The shaft carries a heated wafer pedestal and slides 57 mm in two PTFE-lined bearings of 20 mm bore. Two 2.6 mm leads run down inside it to an open lower end.

Heights from that lower end: a split clamp of 20 mm bore grips 0 to 30, with an M5 set screw at 23. A collar of 20 mm bore sits from 30 to 57, with an M6 set screw at 36. The bearings sweep 64 to 293. The pedestal's flange, of stainless 316, has an 18 mm bore from 300 to 322, must stay square to the shaft, and reaches 150 °C. A socket body 13.5 mm across enters the top by 10 mm.

The angle in the clamp is found only at assembly. Push or pull reaches 1,130 N if the pedestal jams. We build 200 lifts a year with one shaft each.

Leads, socket and sliding surface ask for a smooth tube with a 14 mm bore. I use 316, like the flange, so that both grow alike at 150 °C and the fit stays tight. The tube is sawn, turned from both ends and ground to 19.96 mm, which leaves 0.04 in the bearings.

The top 22 mm is a spigot of 18.03 mm, shrunk into the 18 mm flange bore. Spigot and sliding surface are ground in one holding, since they set how square the flange stands.

Flats under the set screws would fix the angle, so there are two round necks instead, 18 mm across. They are 5.5 mm wide for the M5 screw and 6.5 for the M6. Burrs from the screws also stay below the ground surface. At a neck the section is π/4 × (18² − 14²) = 100 mm², so 1,130 N gives 11 MPa.

The part in CadQuery (millimetres):

```python
"""Lift shaft."""

import cadquery as cq

edge = 0.5  # chamfer on turned edges and seats
fine_edge = 0.3  # chamfer beside a narrow land
lead_in = 1  # chamfer where a seal, shaft or thread enters
frame_l = 231
bell_l = 84
seat_depth = 2
bellows_l = 143
base_t = 8
lip_h = 3
base_z = frame_l + bell_l - seat_depth
bellows_z = base_z + base_t + lip_h
end_t = 12
end_hub_l = 7
shaft_hub_l = 9
socket_sink = 6
end_z = bellows_z + bellows_l
end_l = end_hub_l + end_t
carriage_z, carriage_l = 73, 115
clamp_l = 30
key_z = 181
shaft_size, shaft_d, shaft_bore = 20, 19.96, 14
shaft_spigot_d, shaft_shrink = 18, 0.03  # shrunk into the end flange, whose seat and face are turned in one chucking
shaft_spigot_l = shaft_hub_l + end_l - socket_sink
shaft_neck_d, key_neck_w, collar_neck_w = 18, 5.5, 6.5  # the set screws stand in round necks, so that the shaft is clamped at the angle that the slack bellows gives it
shaft_z = carriage_z + carriage_l - clamp_l
shaft_l = end_z + end_l - socket_sink - shaft_z
collar_hub_l = 12
collar_z = carriage_z + carriage_l
collar_screw_z = collar_z + collar_hub_l / 2
shaft_necks = [(z - shaft_z - w / 2, z - shaft_z + w / 2) for z, w in ((key_z, key_neck_w), (collar_screw_z, collar_neck_w))]

shoulder, spigot = shaft_l - shaft_spigot_l, shaft_spigot_d + shaft_shrink
shaft = (
    cq.Workplane("XY")
    .circle(shaft_d / 2)
    .extrude(shoulder)
    .faces(">Z")
    .workplane()
    .circle(spigot / 2)
    .extrude(shaft_spigot_l)
    .faces(">Z")
    .workplane()
    .hole(shaft_bore)
)
for start, end in shaft_necks:
    neck = cq.Workplane("XY", origin=(0, 0, start)).circle(shaft_size / 2).circle(shaft_neck_d / 2).extrude(end - start)
    shaft = shaft.cut(neck)

# the rims of the necks
shaft = (
    shaft.edges("%CIRCLE")
    .filter(lambda e: abs(e.radius() - shaft_d / 2) < 1e-3 and 1 < e.Center().z < shoulder - 1)
    .chamfer(fine_edge)
)
# the ends, outside and in the bore
shaft = shaft.faces("<Z").edges(cq.selectors.RadiusNthSelector(-1)).chamfer(lead_in)
shaft = shaft.faces(">Z").edges(cq.selectors.RadiusNthSelector(-1)).chamfer(fine_edge)
shaft = shaft.faces("<Z or >Z").edges(cq.selectors.RadiusNthSelector(0)).chamfer(edge)

result = shaft
```
